This is the cutting blade of a robotic lawn mower. Heights in mm above the cutting plane.

- It cuts a 280 mm circle at 3,150 rpm and turns either way, so that both edges wear alike.
- It hangs under a flat driver disc, 190 across, whose face is at 15. A collar of 15.8 centres it. Two pegs, 7.9 across and 20 either side of the axis, turn it; collar and pegs end at 13.2.
- A hand nut, 58 across, clamps it from below against a face at 13. The nut hangs down to 2.2 and must not drag in the grass.
- Two round catches, 4.6 across, stand 29.5 from the axis, at right angles to the pegs. The blade must pass between them.
- It meets stones, roots and wet grass.
- 20,000 a year, and spares.

The nut must stay out of the grass, so the blade is cranked: its middle sits 13 mm above its tips. The bends start about 40 mm out, clear of the nut, and slope at 30 degrees.

The crank also sets the material. At 330 rad/s each tip pulls outward with about 600 N, 13 mm below the middle. With the sloping part, that bends the 38 x 2 section by 8.4 N m, or 330 MPa. Ordinary structural sheet would be near or past its yield. Hardened 42CrMo4 passes 1,000 MPa, and holds an edge as well.

The middle is 38 wide and passes between the catches. From 84 mm out the tips are 50 wide. Both long edges of both tips are ground at 25 degrees to a land of 0.3, so the blade cuts either way and a stone doesn't fold the edge at once.

A progressive die pierces the 16 mm bore and the two 8 mm holes, trims the outline and bends it. Hardening, tempering to 40 to 44 HRC, grinding and coating follow. The tempering can't be left out: as quenched, near 55 HRC, the blade could shatter on a stone.

The part in CadQuery (millimetres):

```python
"""Blade."""

import math
import cadquery as cq

BLADE_R, BLADE_T, BLADE_CRANK, BLADE_W, BLADE_TIP_W = 140, 2, 13, 38, 50
CRANK_AT, CRANK_ANGLE, CRANK_BEND_R, EDGE_FROM, EDGE_ANGLE = 42, 30, 6, 84, 25
BLADE_BORE, BLADE_LUG_AT, BLADE_LUG_D = 16, 20, 8


def tan(degrees):
    return math.tan(math.radians(degrees))


def mirrored(half):
    """A whole outline, anticlockwise, from its +x half."""
    return [*half, *((-x, y) for x, y in reversed(half))]


def blade_plan():
    """The blade as seen from above."""
    end, w, tip = math.sqrt(BLADE_R ** 2 - (BLADE_TIP_W / 2 - 2) ** 2), BLADE_W / 2, BLADE_TIP_W / 2
    half = [(EDGE_FROM - 6, -w), (EDGE_FROM, -tip), (end, -tip), (BLADE_R + 0.8, 0), (end, tip), (EDGE_FROM, tip), (EDGE_FROM - 6, w)]
    return (
        cq.Workplane("XY", origin=(0, 0, -1))
        .polyline(mirrored(half)).close().extrude(21)
        .edges("|Z").filter(lambda e: abs(e.Center().x) < EDGE_FROM - 5).fillet(3)
        .edges("|Z").filter(lambda e: abs(e.Center().y) > tip - 0.01).fillet(2)
        .edges("|Z").edges(">X or <X").fillet(100)
    )


BLADE_LAND = 0.3

t, run = BLADE_T, BLADE_CRANK / tan(CRANK_ANGLE)
shift = t / 2 * tan(CRANK_ANGLE / 2)  # keeps the sloping part t thick
top = mirrored([(BLADE_R + 5, t), (CRANK_AT + run + shift, t), (CRANK_AT + shift, BLADE_CRANK + t)])
bottom = mirrored([(BLADE_R + 5, 0), (CRANK_AT + run - shift, 0), (CRANK_AT - shift, BLADE_CRANK)])
blade = cq.Workplane("XZ").polyline([*top, *reversed(bottom)]).close().extrude(BLADE_TIP_W, both=True)

# inside, then outside of the bends
for radius, heights in ((CRANK_BEND_R, (t, BLADE_CRANK)), (CRANK_BEND_R + t, (0, BLADE_CRANK + t))):
    blade = (
        blade.edges("|Y")
        .filter(lambda e: abs(e.Center().x) < BLADE_R and min(abs(e.Center().z - z) for z in heights) < 0.01)
        .fillet(radius)
    )

blade = blade.intersect(blade_plan())

holes = (
    cq.Workplane("XY")
    .circle(BLADE_BORE / 2)
    .pushPoints([(BLADE_LUG_AT, 0), (-BLADE_LUG_AT, 0)]).circle(BLADE_LUG_D / 2)
    .extrude(20)
)
blade = blade.cut(holes)

for s in (1, -1):  # both edges of both tips are ground
    edge, back = s * (BLADE_TIP_W / 2 + 1), s * (BLADE_TIP_W / 2 - 4)
    bevel = (
        cq.Workplane("YZ")
        .polyline([(edge, BLADE_LAND - tan(EDGE_ANGLE)), (edge, 4), (back, BLADE_LAND + 4 * tan(EDGE_ANGLE))]).close()
        .extrude(400, both=True)
    )
    blade = blade.cut(bevel)

result = blade
```
